A ring magnet of 104 g, 9 mm in the bore and 37 mm long, has to stand still round a turning 5.995 mm shaft inside a DC motor. The support is held in the front flange, in a bore 9 mm across and 5 mm long whose front edge is the datum. Ahead of that edge is a counterbore of 11 mm, with a ball bearing 1.3 mm away. The magnet occupies 5 to 42 mm, and a spinning plate begins at 42.5 mm. The support passes on the motor's full 0.5 N m at up to about 133 °C, where the magnet hardly grows. 40,000 are needed a year.

The space between shaft and magnet is 1.5 mm per side, and it has to hold running clearance, a wall and adhesive. A 7 mm bore clears the shaft by 0.5 mm. The outside is 8.8 mm, which leaves a 0.9 mm wall and 0.1 mm all round for an elastic adhesive, since brass grows more with heat than the magnet does.

Drawn C360 tube already has the bore and cuts freely, so one chucking finishes the piece. The first 4.6 mm are knurled to 9.04 mm and pressed into the flange. There the torque is 500 / 4.5 = 111 N at the surface. A head of 10.5 mm, 1 mm thick, stops the sleeve at the right depth and stays 0.3 mm clear of the bearing. At 42 mm the sleeve ends level with the magnet.

CAD program (CadQuery, mm):

```python
"""Magnet sleeve."""

import cadquery as cq

EDGE = 0.3  # edge break and lead-in
FLANGE_L = 6
SPIGOT_L = 3.5
MAGNET_BORE = 9
MAGNET_L = 37
SLEEVE_BORE, SLEEVE_PRESS, SLEEVE_PRESS_L = 7, 0.04, 4.6  # knurled, as it carries the motor's whole torque
SLEEVE_BOND = 0.2  # room for an elastic 180 C adhesive, as the brass grows with heat and the magnet hardly does
SLEEVE_HEAD_D, SLEEVE_HEAD_L, SLEEVE_SEAT_AT = 10.5, 1, 4.5
MAGNET_AT = FLANGE_L + SPIGOT_L
SLEEVE_L = MAGNET_AT + MAGNET_L - SLEEVE_SEAT_AT

sleeve = (
    cq.Workplane("XY")
    .circle(SLEEVE_HEAD_D / 2)
    .extrude(-SLEEVE_HEAD_L)
    .faces(">Z")
    .workplane()
    .circle((MAGNET_BORE + SLEEVE_PRESS) / 2)
    .extrude(SLEEVE_PRESS_L)
    .faces(">Z")
    .workplane()
    .circle((MAGNET_BORE - SLEEVE_BOND) / 2)
    .extrude(SLEEVE_L - SLEEVE_PRESS_L)
    .faces(">Z")
    .edges()
    .chamfer(EDGE)
    .faces(">Z")
    .workplane()
    .hole(SLEEVE_BORE)
)

result = sleeve
```
